- Carries 630 A from the upper contact jaw of a fuse switch to the busbar right behind it; the current density should stay within 3.5 A/mm².
- Datum: busbar's centreline y = 0 (up positive), its front face z = 0, pole's centreline x = 0.
- Jaw: two contact leaves sit on a flat face at z = 24, from y = -17 to 13. Four 5 mm rivets hold them, at x ±20, y = -9.5 and 5.5.
- Bar contact: a copper block 62 mm wide, on the bar from y = 0 to 15, with its front at z = 3.
- Clamp: an M8 screw at y = 19.5, head 14 mm across, on an 18 mm washer. It presses the strap's rear part to the bar and is put in from the front. Two M6 screw tips bear on the strap's back at x ±12, y = 28, with 3.1 kN in all.
- Fixing: two M4 screws from the front, at x ±22, y = 29.
- Room: a pocket in the base 65 mm wide, ending at y = 45.5.
- Needed: 20,000 a year.

Jaw and bar contact lie one behind the other, 21 mm apart, with the clamp screw just above them. I bend a copper strip into a U that closes at the top, where the pocket leaves room.

At 62 x 4 mm it carries 2.5 A/mm². The front limb needs a 14.5 mm hole for the screw's head; beside it 47.5 x 4 mm remains, or 3.3 A/mm². The rear limb has a 9 mm hole, so the head and washer clamp that limb alone. Beside this hole the clamp bends the copper to 3,100 x 8.5 / 141 = 187 MPa, so it must be at least half-hard. The washer is wider than the front hole and slides in from the side.

The strap is pierced and bent in a progressive die, with an inside radius of 4 mm, one thickness. The two M4 holes are tapped in the strap itself, so no nuts are needed behind it. Silver plating keeps the joints' resistance low.

The part in OpenSCAD (millimetres):

```openscad
// Short strap. Y counts from the switch's bottom edge, so the busbar's centreline is at y = 206; X and Z are as in the brief.

$fn = 96;
eps = 0.01;

MID = 138;
SIDES = [-1, 1];
BLADE_Z = 38;
BARS = [for (k = [1, 0, -1]) 146 + 60 * k];  // 60 mm busbar system, bars 12 to 30 wide and 5 or 10 thick
COPPER = 4;
TAIL_Z = 3;
PAD_Z = 20;
STRAP_W = 62;
TURN_Y = 249;
STRAP_SCREWS = [for (s = SIDES) [s * 22, 235]];
CLAMP_Y = 19.5;
CLAMP_HOLE = 9;
HEAD_HOLE = 14.5;
JAW_W = 30;
SKIRT = 43;
SET_BACK = 8;
FEED_END = MID + SKIRT + SET_BACK;
FEED_JAW = FEED_END + JAW_W / 2;
RIVET = 5.1;
RIVET_X = 20;
RIVET_Y = 7.5;
FLOOR_Z = 14;

bar = BARS[0];

// Centres of the two bends, with an inner radius of COPPER
BEND_Y = TURN_Y - 1.5 * COPPER;
BEND_LOW = TAIL_Z + 2 * COPPER;
BEND_HIGH = PAD_Z - COPPER;

function arc(r, z, from, to) =
    let (n = $fn / 4)
    [for (i = [0 : n])
        let (a = from + (to - from) * i / n)
        [BEND_Y + r * cos(a), z + r * sin(a)]];

// A round hole from z0 to z1.
module hole(d, z0, z1) {
    translate([0, 0, z0 - eps])
        cylinder(d = d, h = z1 - z0 + 2 * eps);
}

// Bent strip: pad in front, tail behind.
module strip() {
    rotate([90, 0, 90])
        linear_extrude(STRAP_W, center = true)
            polygon(concat(
                [[FEED_END, PAD_Z + COPPER]],
                arc(2 * COPPER, BEND_HIGH, 90, 0),
                arc(2 * COPPER, BEND_LOW, 0, -90),
                [[bar, TAIL_Z], [bar, TAIL_Z + COPPER]],
                arc(COPPER, BEND_LOW, -90, 0),
                arc(COPPER, BEND_HIGH, 0, 90),
                [[FEED_END, PAD_Z]]
            ));
}

// The pad carries the jaw and takes the two M4 screws; the tail is clamped toward the bar
difference() {
    strip();

    for (p = STRAP_SCREWS)
        translate(p) hole(4, PAD_Z, BLADE_Z);

    for (x = SIDES, y = SIDES)
        translate([x * RIVET_X, FEED_JAW + y * RIVET_Y])
            hole(RIVET, PAD_Z, BLADE_Z);

    translate([0, bar + CLAMP_Y]) {
        hole(CLAMP_HOLE, 0, FLOOR_Z);
        hole(HEAD_HOLE, PAD_Z, BLADE_Z);
    }
}
```
